We need the top buoyancy block of one stack, two a year, with at least 43 kg of lift at 6,000 m. It also carries the flashing light and one corner of the guard.

Take the centre of the underside as datum, with +X and +Y facing outward. The block below is 480 mm square. Joining plates, 44 wide and 5 thick, lie at the middle of both outer faces and reach 46 mm above the joint, each with an M10 bolt at 25. They mustn't stand proud. A tab on the −Y face has an M10 bolt at X = −200.5, Z = 240. All three side faces named here lie 240 mm out.

The guard's bracket takes three M8 bolts on each outer face, 55, 82 and 135 mm from its middle toward the outer corner, at Z = 470. It wraps that corner from Z = 440 to 490, with an inside bend of 5 mm radius. Allow 1,000 N on one bolt. The light's socket has three M6 screws on a 62 mm circle, centred at (45, 188) on top. The height may reach 500, as the wires that hold the stack upright cross the top from Z = 502.

The guard's bolts set the height: their insert holes reach up to Z = 478, while 43 kg of lift needs only 436 mm. In syntactic foam of 0.6 g/cm³, 480 × 480 × 490 mm gives 0.113 m³ × 428 = 48 kg. That also leaves 12 mm of foam above the guard's insert holes, which sit close under the top.

The block is routed from a cast block, drilled in a jig and painted. The jig matters here, because twelve inserts must meet a welded guard, a tab, two plates and a socket.

All threads are bonded metal inserts, sized to the load. M10 and M8 holes are 36 mm deep, 20 and 16 across, and the M6 holes are 12 × 26. A knock of 1,000 N on one M8 insert spreads over π × 16 × 36 = 1,810 mm² of bond, 0.55 MPa.

The socket's holes go down beside the guard's holes, which run in from the +Y face. About 10 mm of foam stays between them. Recesses 6 mm deep and 50 wide at the lower edge sink the joining plates, and the upright edges have a 3 mm chamfer against chipping. At the outer corner 3 mm is too small for the guard's bracket: the chamfer's edges foul its 5 mm bend by 0.4 mm, and the bracket can't lie flat on both faces. So that chamfer is 6 mm over the top 55 mm, which puts its edges 1 mm beyond the bend.

The model, in FreeCAD:

```python
"""Flasher block."""

import math
import FreeCAD as App
import Part
from FreeCAD import Vector

MAIN_D = 40
RAIL_Z = 685
FOAM_OUT, BLOCK, BLOCK_H, BASE_BLOCK_H, BLOCK_EDGE = 790, 480, 490, 520, 3
FOAM_Z = RAIL_Z + MAIN_D / 2
BLOCK_XY = FOAM_OUT - BLOCK / 2
LEVELS = (FOAM_Z, FOAM_Z + BASE_BLOCK_H, FOAM_Z + BASE_BLOCK_H + BLOCK_H)
LINK_PITCH = 50
RECESS_W, RECESS_H, RECESS_DEPTH, RECESS_R = 50, 50, 6, 3.5
BRACKET_EDGE, BRACKET_EDGE_H = 6, 55  # the outer corner's chamfer behind the guard's bracket, which has an inside bend of 5
INSERTS = {6: (12, 26), 8: (16, 36), 10: (20, 36)}  # diameter and length of the bonded insert for each thread
TAB_T = 5
TAB_HOLE = 42
TAB_Z = 240
GUARD_Z = 2185
TOP_RAIL_BOLTS = (605, 632)
STAY_TOP_X = 685
FLASHER_AT = (45, 188)
FLASHER_PCD = 62
FLASHER_SCREWS = 3
X, Y, Z = Vector(1, 0, 0), Vector(0, 1, 0), Vector(0, 0, 1)


def polar(r, angle):
    return r * math.cos(math.radians(angle)), r * math.sin(math.radians(angle))


def drill(shape, at, along, d, depth):
    """A plain hole in the shape."""
    return shape.cut(Part.makeCylinder(d / 2, depth, at, along))


TAB_CORNER = FOAM_OUT - BLOCK - TAB_T / 2


def link_inserts(z, way):
    """Each insert is (its thread, its mouth, the way out of the block). The block's outer faces are +X and +Y."""
    return [(10, out * (BLOCK / 2 - RECESS_DEPTH) + Z * (z + way * LINK_PITCH / 2), out) for out in (X, Y)]


def tab_insert(z):
    return [(10, Vector(TAB_CORNER + TAB_HOLE - BLOCK_XY, -BLOCK / 2, z), Y * -1)]


def top_inserts(socket_at=(0, 0), pcd=0, screws=0):
    guard = [(8, out * (BLOCK / 2) + across * (x - BLOCK_XY) + Z * (GUARD_Z - LEVELS[2]), out)
             for x in (*TOP_RAIL_BOLTS, STAY_TOP_X) for out, across in ((X, Y), (Y, X))]
    flasher = [(6, Vector(*socket_at, BLOCK_H) + Vector(*polar(pcd / 2, 360 / screws * k), 0), Z) for k in range(screws)]
    return link_inserts(0, 1) + tab_insert(TAB_Z) + guard + flasher


FLASHER_INSERTS = top_inserts(FLASHER_AT, FLASHER_PCD, FLASHER_SCREWS)
height = BLOCK_H
joints = [0]
inserts = FLASHER_INSERTS

block = Part.makeBox(BLOCK, BLOCK, height, Vector(-BLOCK / 2, -BLOCK / 2, 0))
block = block.makeChamfer(BLOCK_EDGE, [e for e in block.Edges if e.BoundBox.ZLength > height / 2])

corner = Vector(BLOCK / 2, BLOCK / 2, height)
bracket_edge = Part.makePolygon([corner, corner - X * BRACKET_EDGE, corner - Y * BRACKET_EDGE, corner])
block = block.cut(Part.Face(bracket_edge).extrude(Z * -BRACKET_EDGE_H))

for out, across in ((X, Y), (Y, X)):
    for z in joints:
        size = out * RECESS_DEPTH + across * RECESS_W + Z * (2 * RECESS_H)
        start = out * (BLOCK / 2 - RECESS_DEPTH) - across * (RECESS_W / 2) + Z * (z - RECESS_H)
        recess = Part.makeBox(size.x, size.y, size.z, start)
        recess = recess.makeFillet(RECESS_R, [e for e in recess.Edges if abs(e.Length - RECESS_DEPTH) < 1e-6])
        block = block.cut(recess)

for size, mouth, out in inserts:
    block = drill(block, mouth, out * -1, *INSERTS[size])

result = block
Part.show(result)
```
